This is the disposable barrel and nozzle of a 10 ml pipette tip, for water and ethanol at 15 to 40 °C, and it must reach 35 mm down a tube of 8 mm bore. Two hooks hold it under a flange 23.5 mm across and 4 thick, reaching in to 10.8 mm from the axis, while a ring presses on top with 24 N; from the flange's underside it may extend 108 mm down. The piston must displace 0.2 ml per millimetre over 51 mm and can push with 62 N; its lip, 16.16 mm across when free, 0.8 thick and 3.5 deep, ends 63.8 mm below the flange's underside when empty, and a spike 42 mm long, tapering from 3.3 to 1 mm, hangs from its crown; users must see the filling level; 20,000 a year.

Every dose depends on the bore, so it is 15.96 mm, or 200 mm², and has no draft. Half a degree would change the area by about 11% over 50 mm. The part is injection moulded in clear medical PP, which bears water and ethanol and shows the level.

- The outside tapers instead, which leaves a wall of 0.75 mm at the bottom and 1.3 at the top. The piston can make 62 / 200 = 0.31 MPa. Where the lowest mark is engraved 0.2 mm deep, that gives 0.31 × 8 / 0.55 = 4.5 MPa.
- The floor rises 3.5 mm into the piston's lip, and the nozzle's bore follows the spike, so little air stays in an empty tip.
- The nozzle is 43 mm long and at most 6.4 mm across, with a 1 mm orifice.
- A groove in the flange's top leaves walls of at most 1.3 mm, so it does not sink and pull the bore out of round.

The part in build123d (millimetres):

```python
"""Tip cylinder. Its floor rises into the piston's lip, so that little air is left; floor and flange are cored to the wall.
z = 0 lies 8 mm below the flange's underside, and the nozzle points down."""

from math import radians, tan
from build123d import *

PLAY = 0.2
TIP_OUT, NOZZLE_L, BARREL, BORE, TIP_FLOOR = 100, 43, 18, 15.96, -55.8
FLANGE = 23.5
FLANGE_Z = (8, 12)
SCALE_Z, SCALE_L, MARK_W, MARK_DEPTH = -55.3, 50, 0.7, 0.2
LIP_T = 0.8
LIP_L = 3.5
TIP_WALL = 1.2
TIP_DRAFT = 0.5
ORIFICE = 1
THROAT = 3.6


def turned(*outline):
    """The outline (r, z) revolved about z."""
    return Solid.revolve(Face(Wire.make_polygon([(0, r, z) for r, z in outline])), 360, Axis.Z)


end, shoulder, floor, (low, high), rim = -TIP_OUT, NOZZLE_L - TIP_OUT, TIP_FLOOR + LIP_L, FLANGE_Z, FLANGE / 2
skin = lambda z, out=0: (BARREL / 2 + (z - (shoulder + low) / 2) * tan(radians(TIP_DRAFT)) + out, z)
trough, groove = BORE / 2 - LIP_T - PLAY, skin(low)[0]
with BuildPart() as part:
    add(turned((ORIFICE / 2, end), (1, end), (1.6, end + 2), (3.3, floor - TIP_WALL), (trough - 1.35, floor - TIP_WALL), (trough - TIP_WALL, shoulder),
               skin(shoulder), skin(low), (rim, low), (rim, high), (rim - 1.1, high), (rim - 1.15, low + TIP_WALL), (groove + 0.05, low + TIP_WALL),
               (groove, high), (BORE / 2 + 0.6, high), (BORE / 2, high - 1.5), (BORE / 2, TIP_FLOOR), (trough, TIP_FLOOR), (trough - 0.15, floor),
               (THROAT / 2, floor), (0.7, end + 2.5)))
    fillet(part.edges().filter_by(GeomType.CIRCLE).filter_by_position(Axis.Z, shoulder - 0.1, shoulder + 0.1), 1)
    marks = [(SCALE_Z + SCALE_L * k / 5, MARK_W, 32) for k in range(6)] + [(SCALE_Z + SCALE_L / 2, SCALE_L + MARK_W, 4.5)]
    for z, size, angle in marks:  # a tick for every 2 ml, and the line that joins them
        with BuildSketch(Plane.XZ.rotated((0, 0, -80))):
            Polygon(*[skin(z + up * size / 2, out * MARK_DEPTH) for up, out in ((-1, -1), (-1, 1), (1, 1), (1, -1))], align=None)
        revolve(axis=Axis.Z, revolution_arc=angle, mode=Mode.SUBTRACT)

result = part.part
```
